Under one wall of a rack, a 3 mm steel wire gate turns on a vertical axis, pressing upward with about 15 N. It needs a surface to ride on that holds it at both ends of its swing and stops it at one.

Origin: the axis; x toward the mouth, y toward the wall's outer face, heights from the rack's base. The pad fixes to a flat roof at height 7, which spans x −28 to 13 and y −5 to 7; M3 threads are at x −15 and −23, y −1.5. Inward of the roof there is free space up to height 12.

The wire's arm runs out from the axis, centreline at height 2.5 at rest, and turns upward at 24 mm. At the axis it turns up on a 6 mm bend. Rest directions, from −x: 13° outward (parked) and 45° inward (locked, with the stop). It swings between them round the front. Wet washing; 600 a year.

Steel wire rubbing on a surface that gets washed suits acetal: it slides dry and does not corrode. I mill the pad from sheet in one set-up, with all the detail on one face.

At 3.5 mm thick, its underside is at height 3.5. The resting arm's top is at 4.0, so the seats are 0.5 mm deep. They are cut to R5 along the two rest directions, with sloping flanks that let a finger pull the wire out.

Between the seats the arm rides on a flat ring, R11 outside, with an 11 mm bore that clears the wire's bend. The disc is cut off level with the wall's outer face.

A tail carries the two screw holes. Its long edge slants at 45°, 1.5 mm from the axis, so the foot of the wire's upright comes to rest along it in the locked position.

The model, in build123d:

```python
"""Detent pad, as fitted. z = 0 is its underside, 3.5 above the rack's base; x and y run from the axis."""

from math import asin, cos, degrees, radians, tan
from build123d import *

LENGTH = 212
CLEARANCE = {3: 3.4, 4: 4.5}
PLATE_T = 12
FRONT = LENGTH / 2
BRIDGE_X = 11
BRIDGE_W = 108
WIRE_D = 3
ARM = 24  # from the axis to the wire's upright
HINGE_X, HINGE_Y = FRONT - 13, 5
NOTCH_X = BRIDGE_X + BRIDGE_W / 2
PARKED = -degrees(asin((PLATE_T - HINGE_Y - WIRE_D / 2) / ARM))
LOCKED = 45  # both rest angles count from -x: inward is positive, outward negative
PAD_R, PAD_T, PAD_BORE, PAD_CORNER_R = 11, 3.5, 11, 2
TAIL_L, TAIL_W = HINGE_X - NOTCH_X - 0.5, 20
PAD_SCREWS = [(-15, -1.5), (-23, -1.5)]
DETENT, SEAT_R, SEAT_L = 0.5, 5, 30  # seats with flanks of 26 degrees
STANDING = (Align.CENTER, Align.CENTER, Align.MIN)


def pad_outline():
    """A disc round the hinge, cut back to the outer face, and a tail whose slanted edge stops the locked wire."""
    apex = WIRE_D / 2 / cos(radians(LOCKED))
    with BuildSketch() as outline:
        Circle(PAD_R)
        with Locations((0, PLATE_T - HINGE_Y)):
            Rectangle(2 * PAD_R, PAD_R, align=(Align.CENTER, Align.MIN), mode=Mode.SUBTRACT)
        with Locations((0, apex)):
            Polygon((0, 0), (-TAIL_L, 0), (-TAIL_L, -TAIL_W), (-TAIL_W / tan(radians(LOCKED)), -TAIL_W), align=None)
        fillet(outline.vertices().filter_by_position(Axis.X, -TAIL_L - 1, PAD_R - 1), PAD_CORNER_R)
    return outline.sketch


with BuildPart() as pad:
    extrude(pad_outline(), amount=PAD_T)
    Hole(PAD_BORE / 2)
    with Locations(*PAD_SCREWS):
        Hole(CLEARANCE[3] / 2)
    with Locations(*[Location((0, 0, DETENT - SEAT_R), (0, 0, angle)) for angle in (LOCKED, PARKED)]):
        with Locations(Rot(0, -90, 0)):
            Cylinder(SEAT_R, SEAT_L, align=STANDING, mode=Mode.SUBTRACT)

result = pad.part
```
